A chain idler carries the bottom block of a 3 t hoist, and this axle carries the idler between two cheeks. Dimensions are from the block's middle plane.

- Idler: 40 mm wide. It turns on two plain bushes of 15 mm bore, each reaching from 5 to 20 mm either side of the middle.
- Cheeks: 6 mm thick, inner faces at 20.5 mm, holes of 12.25 mm. The axle must keep them at this distance and stop them from spreading.
- Standard retaining rings for a 12 mm shaft, 1 mm thick, are to be used outside the cheeks.
- Load: 29.4 kN, half through each bush, and 1.5 times that at proof load without permanent set.
- Slow turning, about 100 full lifts a year for ten years.
- 8,000 a year.

Bending decides this part. Each bush presses at 12.5 mm from the middle and each cheek holds at 23.5 mm, so the moment is 14.7 kN × 11 mm = 162 N m. On the 14.97 mm running diameter that is about 490 MPa, and about 740 MPa at proof load. Hence 42CrMo4, hardened to 45 HRC. A plain 12 mm pin would be simpler, but would see about 950 MPa at rated load.

The ends step down to 12 mm at 20.5 mm from the middle. These shoulders hold the cheeks apart and leave the idler 0.5 mm on each side. Ring grooves of 11.5 mm diameter start 0.4 mm outside the cheeks.

The stepped shape has no undercut apart from the grooves, so it is cold formed and the grooves are rolled in. Only the running face is ground, after hardening, for the bushes.

The part in FreeCAD (millimetres):

```python
"""Idler axle."""

import FreeCAD as App
import Part
from FreeCAD import Vector

END_PLAY = 0.5
IDLER_W = 40
AXLE_D = 15
PIN_D = 12
CHEEK_IN, CHEEK_T = IDLER_W / 2 + END_PLAY, 6
CLIP_AT = CHEEK_IN + CHEEK_T + 0.4
CIRCLIPS = {8: (7.6, 0.8, 1.5, 3.2, 1.2, 1.8), 12: (11.5, 1, 1.8, 3.3, 1.7, 3.3), 35: (33, 1.5, 3.9, 5.6, 2.5, 5)}


def steps(z, *lengths):
    """Outline (r, z) of a shaft from z on; each length is: diameter, where it ends, and chamfers at its start and end."""
    points = []
    for d, end, *edges in lengths:
        first, last = edges or (0, 0)
        points += [(d / 2 - first, z), (d / 2, z + first), (d / 2, end - last), (d / 2 - last, end)]
        z = end
    return list(dict.fromkeys(points))


def both_ends(half):
    return [(r, -z) for r, z in half[:0:-1]] + half[1:]


def clip_end(d, at):
    """The lengths of a pin's end with a DIN 471 groove."""
    groove, t = CIRCLIPS[d][:2]
    return (d, at), (groove, at + t + 0.1), (d, at + t + 1.8, 0, 0.5)


IDLER_AXLE = both_ends(steps(0, (AXLE_D - 0.03, CHEEK_IN), *clip_end(PIN_D, CLIP_AT)))
outline = IDLER_AXLE
bore = 0

points = [(bore / 2, outline[0][1]), *outline, (bore / 2, outline[-1][1])]
profile = Part.makePolygon([Vector(r, 0, z) for r, z in points + points[:1]])
body = Part.Face(profile).revolve(Vector(0, 0, 0), Vector(0, 0, 1), 360)

result = body
Part.show(result)
```
